- Job: closes the end of a 5 m welding-machine bed and holds its two long beams apart.
- Beams: 100 wide, 160 high, with corners rounded to 12 and inner faces 460 apart. Their tops and undersides are to be level with this part. It is welded to both.
- A plate across the bed's end lies against its outer side.
- Two buffer posts, 60 wide and 20 thick, stand on top, 205 to each side of the middle. Their buffers are centred 67 above the top face.
- Load: a carriage can be driven against the two buffers with 4 kN in all, along the bed.
- Workshop air, spatter and dust; painted after welding.
- 12 a year.

The buffers push 67 mm above the top face, so the part is twisted as well as bent. A closed tube resists that best. I take S235 hollow section 100 × 160 × 8, whose height brings top and underside level with the beams.

About its middle, 4 kN × 147 mm makes 588 N m. Over a mean enclosed area of 92 × 152 mm and a wall of 8, the shear is 588,000/(2 × 13,984 × 8) = 2.6 N/mm², even if one end took it all. The 100 mm width leaves room for weld on both sides of the 20 mm posts. Across the bed the posts overhang: each reaches 205 + 30 = 235 from the middle, and the tube ends at 230. The last 5 mm stand over the seam with the beam, whose rounded corner leaves a groove there. Left open, it would take the footing from 5 of a post's 60 mm. So I have both top seams welded full and ground flush before the posts go on. The program draws the tube alone, without its welds.

Two square saw cuts give the length of 460. The beams then close both ends, so a 6 mm hole in the underside lets hot air out while the last seam is welded.

The part in OpenSCAD (millimetres):

```openscad
// End tube. It runs along x, across the bed; the origin is at its centre, 80 below the top face.

$fn = 96;

BED_W = 660;
BEAM_W = 100;
BEAM_H = 160;
BEAM_WALL = 8;
BEAM_R = 12;
TROUGH = BED_W - 2 * BEAM_W;
VENT_D = 6;
eps = 0.01;

module rounded_rectangle(w, h, r) {
    offset(r = r)
        square([w - 2 * r, h - 2 * r], center = true);
}

module box_section(w, h, wall, r) {
    difference() {
        rounded_rectangle(w, h, r);
        rounded_rectangle(w - 2 * wall, h - 2 * wall, r - wall);
    }
}

module cross_member(w, h, wall, r) {
    difference() {
        rotate([90, 0, 90])
            linear_extrude(height = TROUGH, center = true)
                box_section(w, h, wall, r);
        translate([0, 0, -h / 2 - eps])
            cylinder(d = VENT_D, h = wall + 1 + eps);  // vent for welding
    }
}

module end_tube() {
    // The top seams with the beams are welded full and ground flush: the buffer posts reach 5 over them
    cross_member(BEAM_W, BEAM_H, BEAM_WALL, BEAM_R);
}

end_tube();
```
